- A hand lever on a gear case lid that switches a travel clutch.
- Datum: the axis of its upright shaft, and the plane where the lever's underside turns.
- Shaft: 12 mm, ending 14 mm above the plane, with a 4 mm cross hole 7 mm above it.
- Grip: a barrel with a 14 mm spigot, from 0.5 to 18 mm above the plane, then a 17 mm shoulder. Its plunger drops into holes 77 mm from the axis, at 9.7 degrees to either side of the middle.
- Stops: two 8 mm pegs on the same 77 mm radius, at 21 degrees to either side, rising 5 mm above the plane.
- Hand force: allow 200 N at the grip.
- Rain and mud; 200 a year.

The lever has to stop where the plunger finds its hole. Its grip boss does this itself: at 22 mm across it meets a peg with about 0.2 mm to spare when the plunger stands over the hole, so the user pushes until it stops and lets go.

The boss is 18 mm high to fill the barrel's spigot, with an M5 set screw from one side. The hub is 23 mm across and 14 mm high, cross-drilled 4 mm for a pin through the shaft.

Between them the arm is 11 mm thick and tapers from 16 to 12 mm. At 200 N the hub end sees at most 15.4 N m, or 33 MPa.

C45 bar is milled in one clamping from above, then drilled from the side, and zinc plated. At 200 a year a forging die would not pay.

The part in build123d (millimetres):

```python
"""Lever."""

from build123d import *

LEVER_L = 77
LEVER_HUB_D, LEVER_HUB, LEVER_ARM_W, LEVER_ARM, LEVER_BOSS_D, LEVER_BOSS = 23, 14, (16, 12), 11, 22, 18
CLUTCH_SHAFT_D, CROSS_PIN, GRIP_SCREW = 12, 4, 5
BARREL_FIT = 14
UP = (Align.CENTER, Align.CENTER, Align.MIN)


def lever_plan():
    with BuildSketch() as plan:
        Circle(LEVER_HUB_D / 2)
        with Locations((LEVER_L, 0)):
            Circle(LEVER_BOSS_D / 2)
        Polygon((0, LEVER_ARM_W[0] / 2), (0, -LEVER_ARM_W[0] / 2), (LEVER_L, -LEVER_ARM_W[1] / 2), (LEVER_L, LEVER_ARM_W[1] / 2), align=None)
        fillet(plan.vertices().filter_by(lambda v: abs(v.Y) > 1), 6)
    return plan.sketch


with BuildPart() as lever:
    extrude(lever_plan(), LEVER_ARM)
    Cylinder(LEVER_HUB_D / 2, LEVER_HUB, align=UP)
    Hole(CLUTCH_SHAFT_D / 2)
    with Locations((LEVER_L, 0)):
        Cylinder(LEVER_BOSS_D / 2, LEVER_BOSS, align=UP)
        Hole(BARREL_FIT / 2)
    with Locations(Pos(0, 0, LEVER_HUB / 2) * Rot(90, 0, 0)):
        Hole(CROSS_PIN / 2)
    with Locations(Pos(LEVER_L, 0, LEVER_BOSS / 2) * Rot(90, 0, 0)):
        Cylinder(GRIP_SCREW / 2, LEVER_BOSS_D, align=UP, mode=Mode.SUBTRACT)

result = lever.part
```
